On the outer side of a toy robot's left thigh, a recess gives access to the hip while the leg is fitted. Close it for good afterwards, flush with the thigh. Measure outward from the leg's seam, and the rest from the hip axis.

The recess has a flat floor 3 mm out, 1.8 mm thick, and runs from 9.4 mm below the axis to 6.4 mm above it. It is open at front and rear, where the thigh's skin curves round from 7.2 mm ahead to 19.6 mm behind, and is 11.6 mm out at its fullest. An 8 mm boss with the shaft's end stands on the axis, 5.5 mm out. A second, 4 mm shaft ends 4.5 mm out, 13.5 mm behind the axis, and moves 2 mm up and down in a slot. Elsewhere the floor may be drilled.

A 90 N pull must not free it. 100,000 a year, indoors.

It has to continue a curved skin and clear two shaft ends, so it is a hollow cap: the thigh's own surface with a 1.6 mm wall. That leaves the shafts free beneath it. I mould it in the thigh's blue ABS, so that colour and gloss match and it can be cemented.

The edges are 0.1 mm clear of the recess at the floor. Draft on both pieces opens the gap towards the skin, where it reads as a panel line.

Two pegs, 2.35 mm at their tips, stand 7.4 mm behind the hip axis, one 6.5 mm below it and one 3 mm above. There they miss both the boss and the slot. They locate the cap while the cement sets and add bonded area. They go 1.6 mm into the 1.8 mm floor, so they never reach what moves inside the leg. The 90 N pull rests on the cement and has to be tested.

CAD program (CadQuery, mm):

```python
"""Left thigh cover. x runs outward from the leg's seam, y to the rear and z up; the hip axis lies at y = -5, z = 98."""

import math
import cadquery as cq

WALL = 1.8
SKIN_DRAFT = 0.035
END_DRAFT = 0.02
RIB_DRAFT = 0.012
END_PLAY, CEMENT = 0.2, 0.05
PEG_D = 2.4
# place, from, to, height on the first side, height on the second, fullness
THIGH_ROWS = [(77.5, -8.8, 11.5, 10.5, 11, 3.6), (85, -10.3, 13, 10.9, 11.1, 3.6), (92, -11.8, 14.3, 11.5, 11.1, 3.6), (98, -12.2, 14.6, 11.6, 11, 3.4)]
THIGH_DOME, DOME_SHARE = 10.5, 0.25
THIGH_COVER_Z, THIGH_COVER_X, THIGH_COVER_T = (88.6, 104.4), 3, 1.6
THIGH_COVER_PEGS = [(2.4, 91.5), (2.4, 101)]


def evenly(rows, count):
    """Rows at even steps, on curves that pass through the given ones and never overshoot them."""
    steps = [max(math.dist(a[:2], b[:2]), math.hypot(a[0] - b[0], a[2] - b[2]), abs(a[3] - b[3])) for a, b in zip(rows, rows[1:])]
    rates = [[(v - u) / h for u, v in zip(a, b)] for a, b, h in zip(rows, rows[1:], steps)]
    slopes = [rates[0], *([2 * p * q / (p + q) if p * q > 0 else 0 for p, q in zip(a, b)] for a, b in zip(rates, rates[1:])), rates[-1]]
    spaced = []
    for i in range(count):
        s, k = i * sum(steps) / (count - 1), 0
        while k < len(steps) - 1 and s > steps[k]:
            s, k = s - steps[k], k + 1
        t, h = s / steps[k], steps[k]
        spaced.append([(1 + 2 * t) * (1 - t) ** 2 * a + t * (1 - t) ** 2 * h * p + t * t * (3 - 2 * t) * b + t * t * (t - 1) * h * q
                       for a, b, p, q in zip(rows[k], rows[k + 1], slopes[k], slopes[k + 1])])
    return spaced


def grown(grow):
    """The thigh's outer rows (z, y0, y1, height, fullness), moved out by grow, with a flat lower end and a domed upper one."""
    rows = []
    for k, (z, y0, y1, height, _, full) in enumerate(THIGH_ROWS):
        before, after = THIGH_ROWS[max(k - 1, 0)], THIGH_ROWS[min(k + 1, len(THIGH_ROWS) - 1)]
        front, rear, crown = (grow * min(math.hypot(1, (after[i] - before[i]) / (after[0] - before[0])), 1.7) for i in (1, 2, 3))
        rows.append((z, y0 - front, y1 + rear, height + crown, full))
    rows[0] = (rows[0][0] - grow, *rows[0][1:])

    below, (z, y0, y1, height, full) = rows[-2], rows[-1]
    step, width = z - below[0], y1 - y0
    narrowing = min(width - (below[2] - below[1]), 0) / step / width
    sinking = min(height - below[3], 0) / step / height
    for f in (0.98, 0.92, 0.82, 0.7, 0.55, 0.4, 0.25, 0.1):
        far = (THIGH_DOME + grow) * math.sqrt(1 - f * f)
        half = width / 2 * (DOME_SHARE + (1 - DOME_SHARE) * f) / (1 - narrowing * far * (1 - DOME_SHARE))
        middle = (y0 + y1) / 2
        rows.append((z + far, middle - half, middle + half, height * f / (1 - sinking * far), full))
    return evenly(rows, 14 + len(THIGH_ROWS))


def arch(full):
    """Points of a section, evenly spaced from (-1, 0) over (0, 1) to (1, 0)."""
    radius = lambda t: (abs(math.cos(t)) ** full + abs(math.sin(t)) ** full) ** (-1 / full)
    return [(-radius(t) * math.cos(t), radius(t) * math.sin(t)) for t in (math.pi * k / 20 for k in range(21))]


def body(grow=0.0):
    """The thigh's outer half, grown all round, skinned through its sections; it reaches a little past the parting."""
    past = 0.8 - grow / 8
    rows, grid = grown(grow), []
    for k, (z, y0, y1, height, full) in enumerate(rows):
        middle, half, up = (y0 + y1) / 2, (y1 - y0) / 2, height + past
        lean = END_DRAFT * (1 - 2 * k / (len(rows) - 1))
        draft = min(SKIN_DRAFT * up * math.hypot(1, lean) / half, 0.3)
        grid.append([cq.Vector(up * y - past, middle + half * x * (1 - y * draft), z + lean * up * y) for x, y in arch(full)])
    skin = cq.Face.makeSplineApprox(grid, tol=0.04, minDeg=3, maxDeg=3)
    edges = sorted(skin.Edges(), key=lambda edge: edge.Center().x)
    sides, ends = edges[:2], edges[2:]
    chords = [cq.Edge.makeLine(edge.startPoint(), edge.endPoint()) for edge in ends]
    outlines = [*zip(ends, chords), [*sides, *chords]]
    flats = [cq.Face.makeFromWires(cq.Wire.assembleEdges(outline)) for outline in outlines]
    return cq.Solid.makeSolid(cq.Shell.makeShell([skin, *flats])).fix()


def thigh_cover():
    low, high = THIGH_COVER_X + CEMENT, 36
    z0, z1 = THIGH_COVER_Z
    width, length = 40 - 2 * 0.1, z1 - z0 - 2 * 0.1
    narrower = 2 * RIB_DRAFT * (high - low)
    cover = (
        cq.Workplane("YZ", origin=(low, 0, (z0 + z1) / 2))
        .rect(width, length)
        .workplane(offset=high - low)
        .rect(width - narrower, length - narrower)
        .loft(ruled=True)
        .intersect(cq.Workplane(obj=body()))
        .cut(cq.Workplane(obj=body(-THIGH_COVER_T)))
    )

    core = cq.Workplane(obj=body(-THIGH_COVER_T / 2))
    start, end = THIGH_COVER_X - WALL + END_PLAY, 20
    r = (PEG_D - 0.05) / 2
    for y, z in THIGH_COVER_PEGS:
        peg = cq.Solid.makeCone(r, r + RIB_DRAFT * (end - start), end - start, cq.Vector(start, y, z), cq.Vector(1, 0, 0))
        cover = cover.union(cq.Workplane(obj=peg).intersect(core))
    return cover


result = thigh_cover()
```
